We need the lower chassis of a 2.3 kg tracked toy excavator, 20,000 a year, for use in sand. Measure x rearwards from the swing axis and z from the ground.

The track frames stand 103 mm apart. Each has four 2.8 mm holes at x -26, 10, 54 and 68, z 27.9, and two 3 mm pegs, 2 mm long, at x -36 and 68, z 38. Two track motors, 20 mm across and 46 long, enter from the sides at x 99.5, z 31. Their tails have upright flats 15.4 mm apart and need steadying.

A cover closes the top at z 44. Its six bosses, 5.6 mm at the tip, end at z 36.5 and take 2.6 mm tapping screws from below: x -36 and 38 at 38 mm either side, x 78 at 22 mm. Two panel sockets (cut-out 10.2 x 6.2 mm) need a place inside. Keep 15 mm of ground clearance. At worst 24 N stands on one track, 17 mm outside the tub.

The load is modest: 24 N x 17 mm = 408 N mm. The frame tips about the tub's top edge, 16 mm above its screws, so the four share 25 N. A moulded ABS tub with 2 mm floor and walls is enough, and it gives me all the seats in one piece.

At the rear the floor wraps the motors with a 12.6 mm outer radius. That leaves 0.6 mm round each motor and 18.4 mm to the ground. Two upright jaws take each tail by its flats.

The frame screws bite in 2.1 mm pilots, 7.5 mm deep, in bosses that grow out of floor and side wall. Six hollow towers sink the cover's screw heads from below and locate the tips of its bosses. A notched cross wall takes the two sockets; its notches are open at the top, so the sockets are glued in to keep a tug on their leads from lifting them out. The tub draws upwards from its mould, and a slide on each side forms the cross holes.

CAD program (CadQuery, mm):

```python
"""Chassis tub."""

import math
import cadquery as cq

WALL, RIB = 2.0, 1.2
DRAFT, RIB_DRAFT = 1.0, 0.6
BOSS_D, PILOT_D, PILOT_L, CLEAR_D, HEAD_ROOM_D, TOWER_D = 5.6, 2.1, 7.5, 2.8, 5.6, 8.4  # for 2.6 tapping screws
SOCKET_HOLE = (10.2, 6.2)  # cut-out of a two-way panel socket
TRACK_Y, WHEEL_X, WHEEL_Z = 68.5, 99.5, 31.0
FRAME_HALF = 17.0
TUB_SCREWS = [(x, 27.9) for x in (-26, 10, 54, 68)]
TUB_PEGS, TUB_PEG_HOLE = [(-36, 38), (68, 38)], 3.25
TRACK_MOTOR_D = 20.0
TRACK_MOTOR_FLATS = 15.4
TUB_HALF, TUB_TOP, TUB_FLOOR, TUB_FRONT = TRACK_Y - FRAME_HALF, 44.0, 23.0, -46.0
TUB = [(TUB_FRONT, TUB_TOP, 0), (-43, TUB_FLOOR, 0, 5), (88.5, TUB_FLOOR, 0), (WHEEL_X, WHEEL_Z, 12.6), (112.5, TUB_TOP, 0)]
COVER_SCREWS = [(x, s * y) for x, y in ((-36, 38), (38, 38), (78, 22)) for s in (-1, 1)]
COVER_FOOT = TUB_TOP - PILOT_L
CRADLE_Y, TRACK_SOCKET = 11.0, (24.0, 9.0, 30.5)  # ribs that hold the track motors' tails; x, y and z of their sockets


def towards(angle, length=1.0, start=(0, 0)):
    return start[0] + length * math.cos(math.radians(angle)), start[1] + length * math.sin(math.radians(angle))


def bearing(start, end):
    return math.degrees(math.atan2(end[1] - start[1], end[0] - start[0]))


def way(a, b):
    """Direction of the line that wraps discs a and b (x, y, r) anticlockwise."""
    return bearing(a, b) + math.degrees(math.asin((a[2] - b[2]) / math.dist(a[:2], b[:2])))


def side_body(half, front, rear, inset=0.0):
    """The tub's side view between two top corners, drawn inset further in and extruded to half on both sides."""
    toe, heel, wheel = TUB[1:-1]
    down, dip, up = way(front, toe), way(heel, wheel), way(wheel, rear)
    radius = wheel[2] - inset
    return (
        cq.Workplane("XZ", origin=(0, half, 0))
        .moveTo(*towards(down + 90, inset, front))
        .lineTo(toe[0] - inset * math.tan(math.radians(down / 2)), TUB_FLOOR + inset)
        .lineTo(heel[0] - inset * math.tan(math.radians(dip / 2)), TUB_FLOOR + inset)
        .lineTo(*towards(dip - 90, radius, wheel))
        .threePointArc(towards((dip + up) / 2 - 90, radius, wheel), towards(up - 90, radius, wheel))
        .lineTo(*towards(up + 90, inset, rear))
        .close()
        .extrude(2 * half)
        .edges("|Y")
        .edges(cq.selectors.NearestToPointSelector((toe[0], 0, toe[1])))
        .fillet(toe[3] - inset)
    )


def cover_cones(d, z0, z1):
    """Round pads at the cover screws, d across at z0 and narrowing toward z1."""
    height = z1 - z0
    cone = cq.Solid.makeCone(d / 2, d / 2 - height * math.tan(math.radians(RIB_DRAFT)), height, cq.Vector(0, 0, z0))
    return cq.Workplane("XY").pushPoints(COVER_SCREWS).eachpoint(lambda loc: cone.moved(loc))


def cover_holes(d, z0, z1):
    return cq.Workplane("XY", origin=(0, 0, z0)).pushPoints(COVER_SCREWS).circle(d / 2).extrude(z1 - z0)


def side_holes(places, d, depth, side):
    return cq.Workplane("XZ", origin=(0, side * TUB_HALF, 0)).pushPoints(places).circle(d / 2).extrude(side * depth)


def flared(d, height, draft=RIB_DRAFT):
    """The size at the root of a pad that is d at its tip."""
    return d + 2 * height * math.tan(math.radians(draft))


floor, inner, flat, (socket_x, socket_y, socket_z) = TUB_FLOOR + WALL, TUB_HALF - WALL, TRACK_MOTOR_FLATS / 2, TRACK_SOCKET

# the room inside the tub
room = side_body(inner + 1, (TUB_FRONT - 0.3, TUB_TOP + 2.1, 0), (TUB[-1][0] + 0.06, TUB_TOP + 2.1, 0), inset=WALL)
room = room.intersect(
    cq.Workplane("YX", origin=(35, 0, TUB_TOP + 1)).rect(2 * inner, 190).extrude(TUB_TOP + 1 - 10, taper=DRAFT)
)
for side in (-1, 1):
    for x, z in TUB_SCREWS:
        lean = way((x + 3.1, floor - 1, 0), (x, z, 2.9)) - 90
        lug = (
            cq.Workplane("XZ", origin=(0, side * TUB_HALF, 0))
            .moveTo(x - 3.1, floor - 1)
            .lineTo(x + 3.1, floor - 1)
            .lineTo(*towards(lean, 2.9, (x, z)))
            .threePointArc((x, z + 2.9), towards(180 - lean, 2.9, (x, z)))
            .close()
            .extrude(side * 9)
        )
        room = room.cut(lug)
room = room.cut(cover_cones(flared(TOWER_D, 12), floor - 1, COVER_FOOT + 1))
ribs = (
    cq.Workplane("XY", origin=(0, 0, floor - 1))
    .pushPoints([(x + (RIB + 0.2) / 2, 0) for x in (-16, socket_x + 0.3, 61)])
    .rect(RIB + 0.2, 2 * TUB_HALF)
    .extrude(7, taper=RIB_DRAFT)
)
room = room.cut(ribs)

# a wall with a notch for each track motor's socket, and two jaws on the flats of each motor's tail
wall = (
    cq.Workplane("XY", origin=(socket_x + WALL / 2, 0, floor - 1))
    .rect(WALL + 0.1, 2 * (socket_y + 9))
    .extrude(socket_z + 4 - (floor - 1), taper=RIB_DRAFT)
)
notches = (
    cq.Workplane("YX", origin=(socket_x + 1, 0, socket_z + 4))
    .pushPoints([(-socket_y, 0), (socket_y, 0)])
    .rect(SOCKET_HOLE[0] + 0.1, 4)
    .extrude(4 + SOCKET_HOLE[1] / 2, taper=RIB_DRAFT)
)
jaw = [(flat, -1), (flat + 8, -1), (flat + 8, 1.4), (flat + 0.8, 1.4), (flat, 0.4)]
jaws = (
    cq.Workplane("XY", origin=(0, 0, WHEEL_Z - 11))
    .polyline([(WHEEL_X + x, CRADLE_Y + y) for x, y in jaw])
    .close()
    .extrude(16, taper=RIB_DRAFT)
    .mirror("XZ", (0, 0, 0), union=True)
    .mirror("YZ", (WHEEL_X, 0, 0), union=True)
)
room = room.cut(wall).union(notches).cut(jaws)

tub = side_body(TUB_HALF, TUB[0], TUB[-1]).cut(room)
tub = tub.cut(cover_cones(flared(HEAD_ROOM_D, 11), TUB_FLOOR - 1, COVER_FOOT - 2))
tub = tub.cut(cover_holes(CLEAR_D, COVER_FOOT - 2, COVER_FOOT))
tub = tub.cut(cover_holes(BOSS_D + 0.2, COVER_FOOT, COVER_FOOT + 1))
for side in (-1, 1):
    tub = tub.cut(side_holes(TUB_SCREWS, PILOT_D, PILOT_L, side))
    tub = tub.cut(side_holes(TUB_PEGS, TUB_PEG_HOLE, WALL + 1, side))
    tub = tub.cut(side_holes([(WHEEL_X, WHEEL_Z)], TRACK_MOTOR_D + 0.4, WALL + 1, side))

result = tub
```
